A servo inside the right tail panel of an unmanned aircraft is reached through an opening in the lower skin, and this part closes it. From the panel's nose and its boom end, the opening spans 42 to 104 mm aft and 156 to 205 mm along, with 4.5 mm corners, in a curved plastic skin 0.95 mm thick. The servo's arm comes out through the cover: it turns about an axis 80 mm aft, on the chord line some 15 mm inside the skin, swings 25 degrees each way, is 7 mm wide and lies 166.6 to 170.6 mm along. Outside the cover, 28 mm from that axis, a pushrod's rod end 12 mm across is screwed to the arm; with its screw it lies 170.6 to 179.6 mm along, and the rod runs aft to the control surface. The cover must come off without tools for service. The yearly need is 120.

Opening by hand means a snap fit, and the curved skin means that a flat plate won't seat. Both are easy to print in PA12 powder, which is tough enough for snaps and needs no tool for 120 pieces a year.

The cover is 1.5 mm thick, follows the skin's curve and laps 4 mm over the opening's edge. The lap stands 0.5 mm off the skin, and with the barbs' play the cover can move some 0.6 mm in and out; a strip of soft foam 1 mm thick, stuck under the lap, keeps it from rattling. A 1.5 mm wall under it enters the opening with 0.1 mm of play and places it. Powder printing holds only about 0.3 mm either way on this length, so a wall that comes out too large is filed to fit. On the front and rear sides a barb 24 mm long reaches 0.5 mm under the skin. A slot of 36 x 8 mm lets the arm through. At the cover the arm sweeps about 12 mm each way, so it keeps some 6 mm at the ends and 2 mm at its sides.

A closed slot would miss the need to come off without tools: it would hold the cover captive on the arm until the rod end is unscrewed with a 2.5 mm key. So a gap 9 mm wide, centred 80 mm aft, opens the slot through the cover's edge and wall at the boom end, and leaves the arm 1 mm on each side. With the arm square to the chord, the cover drops the 4 mm that its barbs need, of the 5 mm there are to the rod end, and slides off the arm away from the boom.

The part in CadQuery (millimetres):

```python
"""Tail servo cover right.

x runs aft from the panel's nose, and z from its chord towards the upper skin. The boom end is at y = 0, and the panel runs from there towards -y.
"""

import cadquery as cq

SLOT = 0.1
SEAM = 0.5  # gap between the cover's lap and the skin
FOIL = ((0, 0), (0.008, 0.07), (0.2, 0.135), (0.6, 0.08))  # control points of one side of the section, up to its trailing edge
FOIL_INSET, FOIL_END_SLOPE = ((1, 0), (1.1, 1.45), (0, 0.8), (0, 1.35)), 0.2  # how its points move for each mm of wall
TAIL_FOIL = 0.8
SKIN, TRAILING = 0.95, 0.6  # 1 mm sheet, as drawn over the tool, and as trimmed at the trailing edge
THICK_RIB = 6
LINK = 71
LINK_OFFSET = 20.6
HATCH_X, HATCH_Y, HATCH_LAP, HATCH_COVER = (-38, 24), (3, 52), 4, 1.5  # servo opening, from the output and the ears
BARB, BARB_Y = 0.5, (22, 46)  # how far the cover's two barbs reach under the skin, and where
ARM_GAP = 9  # opens the cover's slot at the boom end, so that it slides off the 7 mm arm
ROUTED = 4.5
TAIL_CHORD = 212
TAIL_HINGE_X = 151
TAIL_SERVO_Y = 150


def surface(wall=0):
    """Control points (x, z) of the lower curve of the tail's section, one wall in from its outside."""
    points = [
        (u * TAIL_CHORD + wall * aft, -h * TAIL_CHORD * TAIL_FOIL + wall * down)
        for (u, h), (aft, down) in zip(FOIL, FOIL_INSET)
    ]
    end = (
        TAIL_CHORD - max(wall - TRAILING, 0) / (FOIL_END_SLOPE * TAIL_FOIL),
        -max(TRAILING - wall, 0),
    )
    return points + [end]


def half_foil(y, wall, past):
    """The lower side of the section at y, closed by past beyond the chord."""

    def beyond(end, inner):
        """The curve's tangent at one end, followed to past above the chord."""
        (x, z), (xi, zi) = end, inner
        reach = (past + abs(z)) / abs(z - zi)
        return x + (x - xi) * reach, z + (z - zi) * reach

    points = surface(wall)
    return (
        cq.Workplane("XZ", origin=(0, y, 0))
        .bezier(points)
        .lineTo(*beyond(points[-1], points[-2]))
        .lineTo(*beyond(points[0], points[1]))
        .close()
        .val()
    )


def foil_z(x, wall=0):
    """Height of the panel's lower surface over its chord."""
    curve = cq.Edge.makeBezier([cq.Vector(px, 0, pz) for px, pz in surface(wall)])
    low, high = 0, 1
    for _ in range(24):
        middle = (low + high) / 2
        point = curve.positionAt(middle, mode="parameter")
        low, high = (middle, high) if point.x < x else (low, middle)
    return point.z


TAIL_SERVO = (TAIL_HINGE_X - LINK, TAIL_SERVO_Y + THICK_RIB / 2)


def pocket(x0, x1, y0, y1):
    """An opening that the router cuts through a skin."""
    return (
        cq.Workplane("XY", origin=((x0 + x1) / 2, (y0 + y1) / 2, 0))
        .rect(x1 - x0, y1 - y0)
        .extrude(60, both=True)
        .edges("|Z")
        .fillet(ROUTED)
    )


def servo_opening(servo, lap=0):
    x, y = servo
    return x + HATCH_X[0] - lap, x + HATCH_X[1] + lap, y + HATCH_Y[0] - lap, y + HATCH_Y[1] + lap


def servo_cover(servo):
    """A cover that snaps into the servo's opening and laps over its edge, with a slot for the arm, open at the boom end."""
    x0, x1, y0, y1 = servo_opening(servo, HATCH_LAP)
    top, seat, inside = (
        cq.Workplane(obj=cq.Solid.makeLoft([half_foil(y, wall, past) for y in (y0 - past, y1 + past)], True))
        for wall, past in ((-HATCH_COVER - SEAM, 1), (-SEAM, 2), (SKIN, 3))
    )
    spigot = pocket(*servo_opening(servo, -SLOT)).cut(pocket(*servo_opening(servo, -SLOT - HATCH_COVER)))
    cover = top.intersect(pocket(x0, x1, y0, y1)).cut(seat.cut(spigot)).cut(inside)

    first, last = (servo[1] + y for y in BARB_Y)
    stem = -SLOT - HATCH_COVER
    barb = [(stem - 3, -2.2), (-SLOT, -2.2), (-SLOT, 0), (BARB, 0.3), (BARB, 0.8), (-0.5, 3), (stem - 0.5, 3)]
    for x, way in zip(servo_opening(servo), (-1, 1)):
        z = foil_z(x, SKIN) + SLOT
        cover = cover.union(
            cq.Workplane("XZ", origin=(0, last, 0))
            .polyline([(x + way * out, z + up) for out, up in barb])
            .close()
            .extrude(last - first)
        )

    arm = cq.Workplane("XY", origin=(servo[0], servo[1] + LINK_OFFSET - 5, 0))
    slot = arm.slot2D(36, 8).extrude(60, both=True)
    gap = arm.center(0, -15).rect(ARM_GAP, 30).extrude(60, both=True)  # runs out past the lap
    return cover.cut(slot.union(gap))


result = servo_cover(TAIL_SERVO).mirror("XZ")
```
